A toy robot's waist needs a silver belt that frames its power button. Heights are from the floor, x from the robot's middle, depth forward from the plane where the torso's halves meet.

- The belt covers the front of the waist, which at height 162 is 50 mm wide and 27.2 mm deep with well-rounded corners.
- The waist has two 2.5 mm through holes at x = ±13, height 160.9.
- Button: 9.1 mm across, centred at height 163.2, crown at depth 31. It travels 0.7 mm, and its crown must never sink below its surround.
- Room: a bead below tops out at height 156.3 in the middle and 152 at the sides. The chest begins at 172 in the middle and about 162 at the sides.
- Grooves 0.6 mm wide run down the torso at x = ±21.3 and should appear to carry on.
- Children's fingers must find no edge to lift.
- 200,000 a year.

The belt must follow a curved waist, stay on and leave the button free. I mould it in ABS and spray it silver as a separate piece, so the white torso needs no masking.

It is a rounded band about 7.4 mm high and 2 mm thick that thins toward its edges, so a fingernail finds little to pull. It arches from height 163.2 in the middle down toward the sides, between bead and chest. It ends at the plane where the torso's halves meet, so it slides on straight from the front. The back follows the waist with a 0.06 mm gap.

Each end tapers to 0.3 mm over its last 8 mm and is bonded to the waist there with solvent. Square, unbonded ends would stand about 2 mm proud of the waist, some 30 mm along the band from the nearest peg, where a child's finger could catch and lift them. The back of each end stays free of paint for the bond, and is pressed down while it sets, which closes the gap. The mould parts round the rim of each taper, so the ends still leave it along the pull.

Two 2.4 mm pegs enter the torso's holes and are bonded with solvent. They point along the mould's pull.

A ring surrounds the button with a 9.4 mm hole. Its face lies at depth 29.8, so the pressed button's crown, at 30.3, still stands 0.5 mm proud. Ring, button, switch and the switch's seat vary by about ±0.1 mm each, which can add up to 0.4 mm, so at least 0.1 mm is left. With the face at 30.2 the crown would stand only 0.1 mm proud to begin with, and some crowns would sink below the ring. Two seams 0.25 mm deep continue the torso's grooves.

CAD program (FreeCAD, mm):

```python
"""Belt. X runs from the robot's middle, Y up from the floor, Z forward from the plane where the torso's halves meet."""

import math
import FreeCAD as App
import Part
from FreeCAD import Vector


def tan(degrees):
    return math.tan(math.radians(degrees))


WAIST_H = 146
WAIST = [(WAIST_H, -24.8, 24.8, 15.3, 27.2, 3, 3.6), (155, -24.8, 24.8, 15.3, 27.2, 3, 3.6), (162, -25, 25, 15.3, 27.2, 3, 3.7),
         (170, -26, 26, 15.3, 27.2, 3, 3.7), (176, -25.5, 25.5, 14.5, 26.6, 3, 3.5), (183, -24, 24, 13, 23.5, 3, 3.2)]
CHEST_RIM = [(0, 172), (19, 172), (24, 164), (28, 158), (34, 160), (34.5, 174), (33, 186), (39.5, 194.5), (47.5, 202.5), (47.5, 213.5), (39, 216.5), (25, 212), (12, 210.5), (0, 210.5)]
CHEST_FRONT = [(0, CHEST_RIM),
               (14, [(0, 172.4), (19, 172.4), (24, 164.4), (28, 158.4), (33.6, 160.4), (34.1, 174), (32.6, 186), (39.1, 194.7), (47, 202.6), (46.8, 213), (38.6, 216), (25, 211.5), (12, 210), (0, 210)]),
               (25, [(0, 173), (19, 173), (24, 165.5), (27.5, 160), (32.6, 161.5), (33.3, 174), (32, 186), (37.5, 194), (43, 200), (41.5, 207), (35, 210.5), (23, 209.5), (12, 209.5), (0, 209.5)]),
               (28.7, [(0, 174.5), (15, 174.5), (20, 174.5), (23.5, 174.5), (26, 176), (26, 180), (25, 185), (25, 190), (25, 194), (23.5, 197), (20, 199), (15, 201), (8, 202), (0, 202)]),
               (28.9, [(0, 178), (2, 178.5), (3.5, 179.5), (4.5, 181), (5.3, 182.3), (5.8, 184), (6, 186), (6, 188), (5.8, 190), (5.3, 191.5), (4.5, 192.3), (3.5, 192.8), (2, 193), (0, 193)])]
PEG_D = 2.4
LINE_W = 0.6
LINE_DEEP = 0.25
CHEST_LINE_X = 21.3
BUTTON = (0, 163.2)
BUTTON_D = 9
BELT_DROP, BELT_HALF, BELT_T, BELT_PEG_X = 7.6, 3.7, 2.1, 13
RING_FACE_Z = 29.8  # 0.5 mm below the pressed button's crown
BEAD_H = 153.6


def loft(outlines):
    return Part.makeLoft(outlines, True, False, False, 8)


def section(y, x0, x1, high, fullness, lean, tilt, sink):
    """Half an outline across a limb: it leans in from the parting for draft, and starts `sink` beyond it."""
    half = (x1 - x0) / 2
    quarter = [(math.cos(t) ** (2 / fullness), math.sin(t) ** (2 / fullness)) for t in (k * math.pi / 10 for k in range(1, 5))]
    quarter = [(1, 0), (1, quarter[0][1] * 0.45), *quarter]
    crown = (2 + quarter[-1][1]) / 3
    lean = min(lean * high / half, 0.5)
    spots = [(u * (1 - lean * v), v / crown) for u, v in [*quarter, (0, 1), *((-u, v) for u, v in quarter[::-1])]]
    poles = []
    for u, v in spots:
        z = v * (high + sink) - sink
        poles.append(Vector(x0 + half * (1 + u), y + tilt * z, z))
    curve = Part.BSplineCurve()
    curve.buildFromPolesMultsKnots(poles, [4] + [1] * 9 + [4], [float(k) for k in range(11)], False, 3)
    return Part.Wire([curve.toShape(), Part.makeLine(poles[-1], poles[0])])


def rounded(row, depth):
    """Rows that close an end over `depth`, flat with an edge of that radius."""
    y, x0, x1, low, high, *fullness = row
    rows = []
    for f in (0.2, 0.4, 0.6, 0.8, 0.93, 1):
        edge = depth * (1 - f)
        rows.append((y + depth * (1 - math.sqrt(1 - f * f)), x0 + edge, x1 - edge, low - edge, high - edge, *fullness))
    return rows


def even(rows, count):
    """Rows at even steps, on curves that pass through the given ones and never overshoot them."""
    steps = [math.hypot(b[0] - a[0], max(abs(v - u) for u, v in zip(a[1:5], b[1:5]))) for a, b in zip(rows, rows[1:])]
    rates = [[(v - u) / h for u, v in zip(a, b)] for a, b, h in zip(rows, rows[1:], steps)]
    slopes = [rates[0], *([2 * p * q / (p + q) if p * q > 0 else 0 for p, q in zip(a, b)] for a, b in zip(rates, rates[1:])), rates[-1]]
    run, out = [0], []
    for h in steps:
        run.append(run[-1] + h)
    for i in range(count):
        s = i * run[-1] / (count - 1)
        k = min(sum(r <= s for r in run), len(steps)) - 1
        t, h = (s - run[k]) / steps[k], steps[k]
        out.append([(1 + 2 * t) * (1 - t) ** 2 * a + t * (1 - t) ** 2 * h * p + t * t * (3 - 2 * t) * b + t * t * (t - 1) * h * q
                    for a, b, p, q in zip(rows[k], rows[k + 1], slopes[k], slopes[k + 1])])
    return out


def limb(rows, wall, start, count):
    """The front half of a smooth body, lofted along Y. A negative wall makes it larger and runs it past its open end."""
    def slope(rows, k, i):
        a, b = rows[max(k - 1, 0)], rows[min(k + 1, len(rows) - 1)]
        return (b[i] - a[i]) / (b[0] - a[0])

    rows = [(r[0], *(r[i] + wall * math.hypot(1, slope(rows, k, i)) * (1 if i == 1 else -1) for i in range(1, 5)), *r[5:]) for k, r in enumerate(rows)]
    first = (rows[0][0] + wall, *rows[0][1:])
    last = (rows[-1][0] + 1, *rows[-1][1:])
    rows = rounded(first, max(start - wall, 1)) + rows[1:-1] + [last]
    rows, outlines = even(rows, count), []
    for k, (y, x0, x1, low, high, full_low, full_high) in enumerate(rows):
        steep = min(math.hypot(1, max(abs(slope(rows, k, 1)), abs(slope(rows, k, 2)))), 5)
        tilt = tan(1) * (1 - 2 * (y - rows[0][0]) / (rows[-1][0] - rows[0][0]))
        outlines.append(section(y, x0, x1, high, full_high, tan(1.6) * steep, tilt, 0.3 + abs(wall) * 0.4))
    return loft(outlines)


def pillow(contours, wall, count=9):
    """The front half of a smooth body, lofted along the pull through outlines that shrink toward its crown."""
    nets = []
    for k, (depth, points) in enumerate(contours):
        net = [Vector(x, y, depth) for x, y in points + [(-x, y) for x, y in points[-2:0:-1]]]
        turn = math.copysign(1, sum(p.cross(q).z for p, q in zip(net, net[1:] + net[:1])))
        rise = 2 * k / (len(contours) - 1)
        sink = Vector(0, 0, wall * min(rise, 1) if k else abs(wall) * 0.4)
        nets.append([p + Vector(0, 0, turn).cross(after - before).normalize() * (wall * min(2 - rise, 1)) - sink
                     for before, p, after in zip(net[-1:] + net[:-1], net, net[1:] + net[:1])])

    def blend(nets, t):
        return nets[0] if len(nets) == 1 else blend([[p + (q - p) * t for p, q in zip(a, b)] for a, b in zip(nets, nets[1:])], t)

    outlines = []
    for k in range(count):
        poles = blend(nets, k / (count - 1))
        curve = Part.BSplineCurve()
        curve.buildFromPolesMultsKnots(poles, [1] * (len(poles) + 1), [float(i) for i in range(len(poles) + 1)], True, 3)
        outlines.append(Part.Wire([curve.toShape()]))
    return loft(outlines)


def waist(wall):
    return limb(WAIST, wall, start=2.5, count=22)


def chest(wall):
    return pillow(CHEST_FRONT, wall)


def arch(x):
    """The height of the belt."""
    return BUTTON[1] - BELT_DROP * abs(x / 26) ** 1.7


def band(half_width, less=0.0):
    """A rounded band, lofted round the front half of the waist and rising toward its middle."""
    _, x0, x1, low, high, full_low, full_high = WAIST[2]
    wire = section(0, x0, x1, high, full_high, tan(1.6), 0, 1)
    path = [e for e in wire.Edges if isinstance(e.Curve, Part.BSplineCurve)][0]
    curve = path.Curve
    length = curve.length()
    profile, outlines = [(-2, 1.04), (0.3, 1), (1.5, 0.72), (BELT_T, 0), (1.5, -0.72), (0.3, -1), (-2, -1.04)], []
    for k in range(17):
        u = curve.parameterAtDistance(length * k / 16, 0.0)
        spot, out = path.valueAt(u), path.tangentAt(u).cross(Vector(0, -1, 0))
        points = []
        for far, up in profile:
            p = spot + out * (far - less)
            points.append(Vector(p.x, arch(p.x) + half_width * up, p.z))
        spline = Part.BSplineCurve()
        spline.interpolate(points)
        outlines.append(Part.Wire([spline.toShape(), Part.makeLine(points[-1], points[0])]))
    return loft(outlines)


def button_ring():
    """The ring of the button, with a rounded outer edge."""
    x, y = BUTTON
    radius = 0.9
    middle, base = Vector(x, y, 26), Vector(x + 6.5, y, 26)
    corner, top = Vector(x + 6.2, y, RING_FACE_Z), Vector(x, y, RING_FACE_Z)
    before, after = (corner - base).normalize(), Vector(-1, 0, 0)
    half_turn = math.acos(before.dot(after)) / 2
    back = radius * math.tan(half_turn)
    a = corner - before * back
    b = corner + (after - before).normalize() * (radius / math.cos(half_turn) - radius)
    c = corner + after * back
    profile = Part.Wire([Part.makeLine(middle, base), Part.makeLine(base, a), Part.Arc(a, b, c).toShape(),
                         Part.makeLine(c, top), Part.makeLine(top, middle)])
    return Part.Face(profile).revolve(middle, Vector(0, 0, 1), 360)


BELT_PEGS = [(x, arch(x)) for x in (-BELT_PEG_X, BELT_PEG_X)]


def end_tapers():
    """What is cut off the outside of the belt's ends, which thin to 0.3 mm over their last 8 mm and are bonded there."""
    tapers = []
    for way in (-1, 1):
        outlines = []
        for z, inset in ((-1, 0), (10, 11 * tan(10))):
            x0, x1, y0, y1 = way * (25 + inset), way * (35 - inset), 145 + inset, 170 - inset
            corners = [Vector(x0, y0, z), Vector(x1, y0, z), Vector(x1, y1, z), Vector(x0, y1, z)]
            outlines.append(Part.makePolygon(corners + corners[:1]))
        tapers.append(Part.makeLoft(outlines, True, True))
    return tapers


def belt_seams():
    """Shallow grooves across the belt, down to a skin that is a little smaller than the belt."""
    floors = [band(BELT_HALF + 0.01, LINE_DEEP), waist(-0.3)]
    seams = []
    for x in (-CHEST_LINE_X, CHEST_LINE_X):
        groove = Part.makeBox(LINE_W, BUTTON[1] - BEAD_H + 1, 25, Vector(x - LINE_W / 2, BEAD_H - 1, 15))
        seams += groove.cut(floors).Solids
    return seams


def belt_blank():
    """The belt with its two seams and the ring of the button, before its back is fitted to the torso."""
    blank = band(BELT_HALF).fuse(button_ring()).removeSplitter()
    back_half = Part.makeBox(400, 600, 100, Vector(-200, -200, -100))
    button_hole = Part.makeCylinder((BUTTON_D + 0.4) / 2, 15, Vector(*BUTTON, 20))
    return blank.cut([back_half, button_hole, *belt_seams(), *end_tapers()])


def belt_backing():
    return [waist(-0.06), chest(-0.1)]


def belt_pegs():
    return [Part.makeCylinder(PEG_D / 2, 3.8, Vector(x, y, 24)) for x, y in BELT_PEGS]


belt = belt_blank().cut(belt_backing())
belt = belt.fuse(belt_pegs()).removeSplitter()

result = belt
Part.show(result)
```
